A status light on a vacuum's dock should appear as one even white bar, not as separate lamps. Depths are from the band's outer face at the middle of the slot.

- Band: a slot 34.2 × 2.8 mm with round ends. The outer face is bowed to a radius of 193. The inner face is 4.83 deep at mid-height and 4.70 at its upper and lower edges, bowed likewise, and 15 mm high.
- Lamps: four white ones on a board of 50 × 11 mm, whose face is 11.0 deep. The board has 2.7 mm holes at ±21 mm and no other support.
- The bar's face is flush with the band.
- No light may leak round the bar, and no screw may show.
- Indoors, wiped with a damp cloth.
- 60,000 docks a year.

White polycarbonate scatters the light on its way through, and at the middle there are 7.6 mm of it between lamps and front. That blends four points into a bar. How even it looks has to be tested.

The bar is 34 × 2.6 mm at its back end, 7.6 mm deep, and tapers toward the front. All round, it is 0.13 mm clear of the slot at the band's inner face and 0.17 mm at the front. Its front follows the band's bow so that it ends flush. Behind it a plate of 50 × 8 mm laps the slot on every side, blocks a direct view of the lamps and gives a face to glue. Its front is bowed too, so the plate thins from 2.8 mm at the middle toward its ends. It lies 0.02 mm behind the band's inner face at mid-height, and 0.09 mm at the plate's upper and lower edges.

The plate is of the same white polycarbonate, so it glows as well, and with a clear glue its light would come out through the gap of 0.13 to 0.17 mm round the bar. The glue is therefore an opaque black epoxy, free of solvents, which can craze polycarbonate. It is laid in an unbroken ring round the bar's foot, as a bead of 0.8 mm that holds 36 mm³. Between plate and band there is room for 18 mm³, so the rest is pressed into the gap and fills it 1.8 to 3.5 mm deep, short of the front at 4.8 mm. In front of the glue the gap shows only the bar's own sides: what shines there is the bar's edge, not light that passes round it. The black also takes some light from the bar, so the test for evenness is made on a glued guide.

The board needs support, so two bosses 3.4 mm high stand on the plate at ±21 mm, outside the bar. They take screws from behind and set the lamps' distance. Polished mould halves open front to back and form all of it.

The part in CadQuery (millimetres):

```python
"""Light guide, drawn in its place on the dock: z is up and depth runs along +y. The middle of the band's outer face lies at x = 0, y = 134.3, z = 218."""

from math import radians, tan
import cadquery as cq

DRAFT = 1.0
DEEP = 0.55
SMALL_PILOT = 1.75
SMALL_BOSS = 4.8
TOWER_Y, BOW_R = (132.5, 305.5), 195.0
BAND_Z = (216.0, 220.0)
BAND_MID = sum(BAND_Z) / 2
SHELL_WALL = 2.9
LIGHT_BAR = (34.0, 2.6)
LIGHT_BOARD, LIGHT_BOARD_Y, LIGHT_SCREW_X = (50.0, 11.0), 145.3, 21.0


def lean(height, angle=DEEP):
    return height * tan(radians(angle))


def tower_bow(z, inset=0.0):
    """The round of the tower's bowed front at a height."""
    inset += lean(z)  # it tapers by the draft
    return (
        cq.Workplane("XY", origin=(0, TOWER_Y[0] + BOW_R, z - 5))
        .circle(BOW_R - inset)
        .extrude(10)
    )


back = LIGHT_BOARD_Y - 3.4
screws = [(0, LIGHT_SCREW_X), (0, -LIGHT_SCREW_X)]  # (z, x) from the middle of the band

# the plate glows too: opaque black glue, in an unbroken ring, closes the gap round the bar's foot
plate = (
    cq.Workplane("XZ", origin=(0, back, BAND_MID))
    .placeSketch(cq.Sketch().rect(LIGHT_BOARD[0], 8).vertices().fillet(3))
    .extrude(back - TOWER_Y[0], taper=DEEP)
    .intersect(tower_bow(BAND_MID, SHELL_WALL + 1.65))
)

bar = (
    cq.Workplane("XZ", origin=(0, back, BAND_MID))
    .slot2D(*LIGHT_BAR)
    .extrude(back - TOWER_Y[0], taper=DEEP)
    .intersect(tower_bow(BAND_MID, -0.3))
)

bosses = (
    cq.Workplane("ZX", origin=(0, back, BAND_MID))
    .pushPoints(screws)
    .circle(SMALL_BOSS / 2)
    .extrude(LIGHT_BOARD_Y - back, taper=DRAFT)
)

pilots = (
    cq.Workplane("ZX", origin=(0, TOWER_Y[0], BAND_MID))
    .pushPoints(screws)
    .circle(SMALL_PILOT / 2)
    .extrude(LIGHT_BOARD_Y - TOWER_Y[0])
)

result = plate.union(bar).union(bosses).cut(pilots)
```
